The bulb of a thermostat has to stay pressed into a cradle on the back of a hot plate, which faces down in use. The bulb is 5 mm thick, 65 long and weighs 10 g. From a boss tapped M4, it lies straight ahead, from 14 to 79 mm away, with its crown 7.8 mm nearer the plate than the boss's top. It sits in a valley 10 mm wide at crown level, wider above. Nothing may rise more than 9 mm over the boss. Temperatures reach about 330 °C, and the bulb must come out for replacement. We make 3,000 irons a year with one each.

A leaf spring on one screw does this and lets the bulb go again. I cut it by laser from 0.6 mm spring-hard 301 stainless, 9 mm wide, so it has 0.5 mm on each side in the valley, and tumble it so no edge scores the bulb.

From the 4.5 mm screw hole it runs level, drops at 45 degrees, and ends in a flat pad, about 15 mm long, near the bulb's middle. The two bends have a 2.5 mm inside radius, gentle enough for hard strip.

The pad is formed 8.8 mm below the boss, 1 mm lower than the bulb's crown. With 32 mm free from the screw head to the pad, the leaf's stiffness is 3EI/L³, about 3 N/mm, so it presses with about 3 N. That is about thirty times the bulb's weight.

It needs the full 1 mm: half a degree of tilt at the boss lifts the pad, 36 mm away, by 0.3 mm, which would take all the press of a pad formed only 0.3 mm lower than the crown. This one keeps about 2 N after such a tilt, and the leaf is bent to only about 170 MPa.

CAD program (CadQuery, mm):

```python
"""Bulb clip."""

from math import radians, tan
import cadquery as cq

STRIP_T, STRIP_R = 0.6, 2.5  # spring strip and its inside radius
CLEAR = {3: 3.4, 4: 4.5, 5: 5.5, 8: 9}  # clearance holes
PITCH = 46
LOW_BOSS_Z = 16
EARTH_BOSS, LIMITER_BOSS, CLIP_BOSS = [(x, y, LOW_BOSS_Z) for x, y in ((-2 * PITCH, 70), (PITCH, 57), (-PITCH, -44))]
BULB_D = 5
BULB_Z = 5.7
CLIP_W, CLIP_RUN, CLIP_ANGLE, CLIP_PAD, CLIP_PRESS = 9, 26, 45, 16, 1  # half a degree of tilt at the boss takes 0.3 of the press
CLIP_DROP = CLIP_BOSS[2] - BULB_Z - BULB_D / 2 + CLIP_PRESS

knee = CLIP_RUN + CLIP_DROP / tan(radians(CLIP_ANGLE))
miter = STRIP_T / 2 * tan(radians(CLIP_ANGLE / 2))

# sharp corners of the two bends, as (x, z)
outer = [(CLIP_RUN + miter, STRIP_T), (knee - miter, -CLIP_DROP)]
inner = [(CLIP_RUN - miter, 0), (knee + miter, STRIP_T - CLIP_DROP)]


def bend_edges(corners):
    """Selector for the edges across the strip at two corners."""
    (x1, z1), (x2, z2) = corners
    return cq.selectors.NearestToPointSelector((x1, 0, z1)) + cq.selectors.NearestToPointSelector((x2, 0, z2))


clip = (
    cq.Workplane("XZ")
    .polyline([
        (-CLIP_W / 2 - 1, STRIP_T), outer[0], inner[1], (knee + CLIP_PAD, STRIP_T - CLIP_DROP),
        (knee + CLIP_PAD, -CLIP_DROP), outer[1], inner[0], (-CLIP_W / 2 - 1, 0),
    ])
    .close()
    .extrude(CLIP_W / 2, both=True)
    .edges("|Y").edges(bend_edges(outer)).fillet(STRIP_R + STRIP_T)
    .edges("|Y").edges(bend_edges(inner)).fillet(STRIP_R)
    .faces(">Z").workplane(origin=(0, 0, 0))
    .hole(CLEAR[4])
)

result = clip
```
